A DC motor has its two-pole magnet inside a rotating winding. This part encloses both, returns the magnet's flux and holds the motor's two ends together for good. Distances run back from the motor's mounting face.
- Magnet: 24 mm across, from 13 to 53 mm, 0.84 mWb through the winding
- Winding: 28.8 mm across, from 8.8 to 60.8 mm, 6,000 rpm
- Front plug: 36.05 mm to 8 mm back, narrowed to 35 mm over the first 2.2 mm
- Rear plug: 36.05 mm from 65.2 mm, narrowed to 35 mm from 69.2 to 71.2 mm, where a 40 mm shoulder follows
- Brush holder's rim: 35.8 mm, from 63.7 to 65.2 mm
- In line with one pole, at 16.1 mm radius: a 2 mm pin out of the front plug to 10.5 mm, and a 2 x 1.9 mm tongue from 61.2 mm
- The motor face must clamp on the plug, not on this part
- Splashes, 40 °C; 800 a year

Flux sets the wall. Half of 0.84 mWb returns on each side. Through 5.2 mm of steel that is 1.5 T if the whole 55.5 mm of thick wall shares it, and 2.0 T over the magnet's length alone. Low-carbon S355 carries that; a thinner wall would saturate.

The bore is 29.6 mm, which leaves the winding 0.4 mm, and the outside is 40 mm. Bore and both 36 mm plug seats are turned in one chucking so that the gap stays even. The seats are 7.8 and 7.7 mm long. The rear one also takes the brush holder's rim with 0.2 mm of play.

A broached keyway, 2.1 mm wide and reaching 17.3 mm radius, takes pin and tongue. It lies over the middle of a pole, where the flux divides and the wall carries none along its circumference.

The tube is 71 mm long and starts 0.2 mm behind the mounting face. Its last 2 mm at each end are rolled in over the narrowed plugs, so no screws are needed. Black zinc protects it.

The part in CadQuery (millimetres):

```python
"""Motor tube, drawn with its ends already rolled in. z runs back from its front end, which lies 0.2 behind the motor's mounting face."""

import cadquery as cq

BREAK = 0.3
TIMING_SLOT = 2.1
MOTOR_D = 40
TUBE_L = 71
TUBE_GAP = 0.2  # so that the motor clamps on the front plug's own face
CRIMP_D, CRIMP_L = 35, 2  # the tube's ends are rolled in behind both plugs
PLUG_D, FRONT_PLUG_L, REAR_PLUG_L = 36, 8, 6
MAGNET_D = 24
AIR_GAP = 0.4
WINDING_T = 2
KEYWAY_R = 17.3
COVER_WALL = 1.5
COVER_PLAY = 0.2
WINDING_BORE = MAGNET_D + 2 * AIR_GAP
WINDING_D = WINDING_BORE + 2 * WINDING_T
TUBE_BORE = WINDING_D + 2 * AIR_GAP

FRONT_TUBE_SEAT_L, TUBE_SEAT_L = FRONT_PLUG_L - TUBE_GAP, REAR_PLUG_L + COVER_WALL + COVER_PLAY
TUBE_OUT = [
    (MOTOR_D - 2 * BREAK, 0),
    (MOTOR_D, BREAK),
    (MOTOR_D, CRIMP_L),
    (MOTOR_D, TUBE_L - CRIMP_L),
    (MOTOR_D, TUBE_L - BREAK),
    (MOTOR_D - 2 * BREAK, TUBE_L),
]
TUBE_IN = [
    (PLUG_D + 2 * BREAK, 0),
    (PLUG_D, BREAK),
    (PLUG_D, CRIMP_L),
    (PLUG_D, FRONT_TUBE_SEAT_L),
    (TUBE_BORE, FRONT_TUBE_SEAT_L),
    (TUBE_BORE, TUBE_L - TUBE_SEAT_L),
    (PLUG_D, TUBE_L - TUBE_SEAT_L),
    (PLUG_D, TUBE_L - CRIMP_L),
    (PLUG_D, TUBE_L - BREAK),
    (PLUG_D + 2 * BREAK, TUBE_L),
]


def crimped(line):
    """A line (diameter, z) of the tube, with both its ends rolled in."""
    return [(d - (PLUG_D - CRIMP_D) * max(1 - min(z, TUBE_L - z) / CRIMP_L, 0), z) for d, z in line]


outer = crimped(TUBE_OUT)
inner = crimped(TUBE_IN)

keyway = cq.Workplane("XY").box(KEYWAY_R, TIMING_SLOT, TUBE_L, centered=(False, True, False))

result = (
    cq.Workplane("XZ")
    .polyline([(d / 2, z) for d, z in outer + inner[::-1]])
    .close()
    .revolve(360, (0, 0, 0), (0, 1, 0))
    .cut(keyway)
)
```
